A loose cover for an ornamental brass teapot that pours cold water but is not for drinks. Sizes are from the centre of the pot's flat rim, z up.

- The rim is 80 mm outside and 71 mm inside. The bore runs straight for 5 mm down, then widens.
- A knob stands on the lid's centre. It has a flat base 21 mm across and a 4 mm stem, 6 mm long, below it.
- To leave finger room under the handle, the knob's base may sit at most 11 mm above the rim.
- The handle's legs swing past on both sides: stay within a radius of 44 mm.
- It lifts straight off and must not slide off when the pot is tilted. A finger may press on the knob.
- Air has to enter while the pot pours.
- Aged brass finish; 1,500 a year.

Sliding is stopped by a ring under the lid, 70.4 mm across and 6 mm deep, so there is 0.6 mm of play in the mouth. A 1 mm chamfer leads it in. The lip covers the full 80 mm rim and is 3 mm thick at the edge.

The lid is lost-wax cast in CC754S brass, fed through the middle of the crown. Thickness therefore rises from about 4 mm inside the ring to 5 mm at the centre, toward the feed. The sprue is left long as a spigot to hold while ring and seat are turned together, then faced off. A flat 21 mm across takes the knob, 8 mm above the rim, with a 4.3 mm hole for its stem.

A turned seat on a flat rim lets in little air, so a groove 5 mm wide and 0.8 mm deep crosses the lip's underside on one side. In a tilted pot the lid slides toward the spout and the ring's play, 0.3 mm when centred, closes there, so a groove that stopped at the ring would let in almost no air when it faced the spout. The groove therefore runs on through the ring, 5 mm wide and over the ring's full 6 mm depth, and stays open whichever way the lid is turned.

The part in FreeCAD (millimetres):

```python
"""Lid. A low dome with a flat for the knob, and a ring that enters the mouth.

The origin is at the lower end of the ring, z up; the pot's rim is at z = 6.
"""

import math

import FreeCAD as App
import Part
from FreeCAD import Vector

RIM_R = 40
MOUTH_R = 35.5
LID_R, LID_T, DOME, LID_ROUND = RIM_R, 3, 5, 0.5
RING_H, RING_LEAD = 6, 1
RING_PLAY, RING_T, RING_FILLET = 0.3, 2, 1.2
DOME_T, HOLLOW_H = 5, RING_H + 1  # the dome thickens from the ring toward its gate
RING_R = MOUTH_R - RING_PLAY
LID_TOP = RING_H + LID_T + DOME
VENT_W, VENT_H = 5, 0.8  # a groove under the lip and through the ring lets air in as the pot pours
COLLAR_R = 10.5
STEM_HOLE = 4.3


def vent():
    """The air groove across the far side of the lid's seat and through the ring."""
    corner = Vector(-VENT_W / 2, 0, RING_H + VENT_H - LID_TOP)
    return Part.makeBox(VENT_W, 2 * LID_R, LID_TOP, corner)


def turned(top, corner, radius, below):
    """A profile with one corner rounded, revolved about the lid's axis.

    A flat at height top runs into a tangent arc that falls to the corner;
    below lists the (r, z) points from there back to the axis.
    """
    corner_r, corner_z = corner
    run, drop = corner_r - COLLAR_R, top - corner_z
    arc_r = (run**2 + drop**2) / (2 * drop)
    arc_z = top - arc_r

    # the rounding touches the arc from inside and the vertical wall
    lean = math.asin((run - radius) / (arc_r - radius))
    round_r = corner_r - radius
    round_z = arc_z + (arc_r - radius) * math.cos(lean)

    def on_circle(r, z, size, angle):
        return Vector(0, r + size * math.sin(angle), z + size * math.cos(angle))

    start = Vector(0, COLLAR_R, top)
    touch = on_circle(COLLAR_R, arc_z, arc_r, lean)
    wall = Vector(0, corner_r, round_z)
    crown = Part.Arc(start, on_circle(COLLAR_R, arc_z, arc_r, lean / 2), touch)
    middle = on_circle(round_r, round_z, radius, (lean + math.pi / 2) / 2)
    rounding = Part.Arc(touch, middle, wall)
    rest = Part.makePolygon(
        [wall] + [Vector(0, r, z) for r, z in below] + [Vector(0, 0, top), start]
    )
    section = Part.Face(Part.Wire([crown.toShape(), rounding.toShape()] + rest.Edges))
    return section.revolve(Vector(0, 0, 0), Vector(0, 0, 1), 360)


drilled = True

bore_r, under = RING_R - RING_T, LID_TOP - DOME_T

dome = turned(
    LID_TOP,
    (LID_R, RING_H + LID_T),
    LID_ROUND,
    [
        (LID_R, RING_H),
        (RING_R, RING_H),
        (RING_R, RING_LEAD),
        (RING_R - RING_LEAD, 0),
        (0, 0),
    ],
)
hollow = turned(under, (bore_r, HOLLOW_H), RING_FILLET, [(bore_r, 0), (0, 0)])

lid = dome.cut(hollow).cut(vent())
if drilled:
    lid = lid.cut(Part.makeCylinder(STEM_HOLE / 2, LID_TOP + 1))

result = lid
Part.show(result)
```
